A carriage on a robot's cross beam finds its zero when something interrupts a slotted light barrier fixed on top of the beam. This part is what interrupts it. Datum: the flat top of the carriage's arm, y rearward from the line of the fixing threads, z up, mm.

- Arm: y −11 to 11; M3 threads at y 0, 10 apart along the travel.
- Light barrier: its slot runs along the travel, 5 wide, centred at y 52; top at z −2.5, floor at z −12.5. The beam must be well blocked, and nothing may touch.
- Travel: 500 mm at 800 mm/s; the barrier stands at one end of it.
- A cable chain lies on the beam from y 64 rearward.
- Indoors, dry.
- 300 a year.

The barrier's slot lies 41 mm behind the arm's rear edge, so the flag is a small bracket: a flat arm lying on the carriage, with its end bent down into the slot.

I cut it by laser from 1.5 mm galvanised sheet and bend it once. The zinc saves a coating, which would add thickness in the slot and mask the holes.

The blade is centred in the slot, with 1.75 mm free on either side. It hangs 8.5 mm below the arm's top, so it enters the slot by 6 mm and stays 4 mm off the floor. The flat arm itself passes 2.5 mm above the barrier.

It is 20 mm wide along the travel. That resists swinging when the carriage brakes, and gives the two M3 holes, 10 mm apart, enough metal at the edges. The blade ends more than 10 mm ahead of the cable chain.

CAD program (CadQuery, mm):

```python
"""X flag. The origin is the middle of the beam's front face; the brief's datum lies at y -39, z 73."""

import cadquery as cq

SIDES = (-1, 1)
CLEARANCE = {3: 3.4, 4: 4.5, 5: 5.5, 6: 6.6, 8: 9.0}
COVER_T = 1.5
FLAG_W = 20
X_ARM_Y = -50
X_ARM_Z = (-69, 73)
X_SENSOR_Y = 13
X_FLAG_SCREWS = [(s * 5, -39) for s in SIDES]

top, blade = X_ARM_Z[1] + COVER_T, X_SENSOR_Y + COVER_T / 2

flag = (
    cq.Workplane("YZ")
    .moveTo(blade, top - 10)
    .lineTo(blade, top - 2 * COVER_T)
    .tangentArcPoint((-2 * COVER_T, 2 * COVER_T))
    .lineTo(X_ARM_Y + 4, top)
    .lineTo(X_ARM_Y + 4, top - COVER_T)
    .lineTo(blade - 2 * COVER_T, top - COVER_T)
    .tangentArcPoint((COVER_T, -COVER_T))
    .lineTo(blade - COVER_T, top - 10)
    .close()
    .extrude(FLAG_W / 2, both=True)
    .copyWorkplane(cq.Workplane("XY", origin=(0, 0, top)))
    .pushPoints(X_FLAG_SCREWS)
    .hole(CLEARANCE[3], COVER_T)
)

result = flag
```
